Each small robot rolls on two swivel casters, and this is the fixed top plate of one, needed 40,000 times a year. Four M3 screws with 6.5 mm washer heads, on a 29 x 23.5 mm pattern about the swivel axis, hold its flat top face against standoffs. Measured down from that face, a full ring of eighteen 3 mm steel balls runs under the plate with centres 2.8 mm down and 8.8 mm from the axis; a pivot's 5 mm tail comes up through the middle and is spun over to a head 8 mm across and 1.2 mm high. Leads lie across the plate, so nothing between the screws may stand above the top face. The roller pushes up with 5.2 N at 13 mm from the axis, in household dust.

The load acts at 13 mm, outside the 8.8 mm ball ring, so it tries to tip the fork as well as press on it. The race therefore has to guide the balls from both sides. I press a groove with 30° flanks into 0.8 mm DC01, which blanks and forms easily. The plate is then case-hardened, because balls would dent soft steel, and zinc-plated against rust.

The middle is dished so that its upper face lies 1.9 mm down. The pivot's 1.2 mm head then ends 0.7 mm below the top face, and the groove's back stays below it too, so the leads pass freely.

The outline is 37.5 x 32 mm, with corners of 4.25 mm radius about the holes. The holes are 4 mm, which gives the M3 screws 1 mm of room to line up and leaves 2.25 mm of metal at the corners. The short sides are scalloped by 1.8 mm.

The model, in CadQuery:

```python
"""Caster plate."""

import math
import cadquery as cq

SIDES = (1, -1)
CASTER_T, PLATE_CORNER, PLATE_SCALLOP, PLATE_HOLE = 0.8, 4.25, 1.8, 4
CASTER_HOLES = (29, 23.5)
BALL_D = 3
RACE_R = 8.8
BALL_Z = -2.8
RACE_BEND = 2.2
RACE_SLOPE = 30
DISH_Z = -1.9
VALLEY_R = 11.6
PIVOT_TAIL_D = 5


def tan(angle):
    return math.tan(math.radians(angle))


def polar(radius, angle):
    return radius * math.cos(angle), radius * math.sin(angle)


def caster_holes(y):
    return [(s * CASTER_HOLES[0] / 2, y + e * CASTER_HOLES[1] / 2) for s in SIDES for e in SIDES]


def turned(points, rounds=()):
    """A half section in the XZ plane, with some corners rounded: (index, radius), revolved about Z."""
    section = cq.Sketch().polygon([*points, points[0]])
    for index, radius in rounds:
        corner = cq.selectors.NearestToPointSelector((*points[index], 0))
        section = section.reset().vertices(corner).fillet(radius)
    return cq.Workplane("XZ").placeSketch(section.reset()).revolve(360, (0, 0, 0), (0, 1, 0))


def pressed_side(line, shift, close):
    """The solid between z = close and one face of a pressing; line is the sheet's middle, from the axis outward."""
    angles = [math.atan2(b[1] - a[1], b[0] - a[0]) for a, b in zip(line, line[1:])]
    angles = [angles[0], *angles, angles[-1]]
    points, rounds = [], []
    for k, ((r, z), before, after) in enumerate(zip(line, angles, angles[1:])):
        across = polar(shift / math.cos((after - before) / 2), (before + after + math.pi) / 2)
        points.append((round(r + across[0], 6), z + across[1]))
        if after != before:
            rounds.append((k, RACE_BEND - math.copysign(1, after - before) * shift))
    return turned([*points, (points[-1][0], close), (0, close)], rounds)


def race_apex(way):
    """Where the two slopes of a ball race meet, above (1) or below (-1) the balls."""
    return BALL_Z + way * ((BALL_D + CASTER_T) / 2 + RACE_BEND * (1 / math.cos(math.radians(RACE_SLOPE)) - 1))


def plate_line():
    apex, dish, flange, slope = race_apex(1), DISH_Z - CASTER_T / 2, -CASTER_T / 2, tan(RACE_SLOPE)
    valley = apex - (VALLEY_R - RACE_R) * slope
    return [(0, dish), (RACE_R - (apex - dish) / slope, dish), (RACE_R, apex), (VALLEY_R, valley),
            (VALLEY_R + (flange - valley) / slope, flange), (CASTER_HOLES[0], flange)]


def plate_outline():
    """Round corners about the four holes; the long sides are straight, the short ones scalloped."""
    x, y = CASTER_HOLES[0] / 2, CASTER_HOLES[1] / 2
    lean = 2 * math.atan(PLATE_SCALLOP / y)
    dx, dy = polar(PLATE_CORNER, -lean)
    plan = cq.Workplane("XY").moveTo(-x, y + PLATE_CORNER)
    for s in SIDES:
        plan = (
            plan.lineTo(s * x, s * (y + PLATE_CORNER))
            .threePointArc((s * (x + PLATE_CORNER), s * y), (s * (x + dx), s * (y + dy)))
            .threePointArc((s * (x + PLATE_CORNER - PLATE_SCALLOP), 0), (s * (x + dx), -s * (y + dy)))
            .threePointArc((s * (x + PLATE_CORNER), -s * y), (s * x, -s * (y + PLATE_CORNER)))
        )
    return plan.close()


blank = (
    plate_outline()
    .pushPoints([(0, 0)]).circle(PIVOT_TAIL_D / 2 + 0.05)
    .pushPoints(caster_holes(0)).circle(PLATE_HOLE / 2)
    .extrude(10, both=True)
)

result = (
    pressed_side(plate_line(), CASTER_T / 2, -10)
    .cut(pressed_side(plate_line(), -CASTER_T / 2, -10))
    .intersect(blank)
)
```
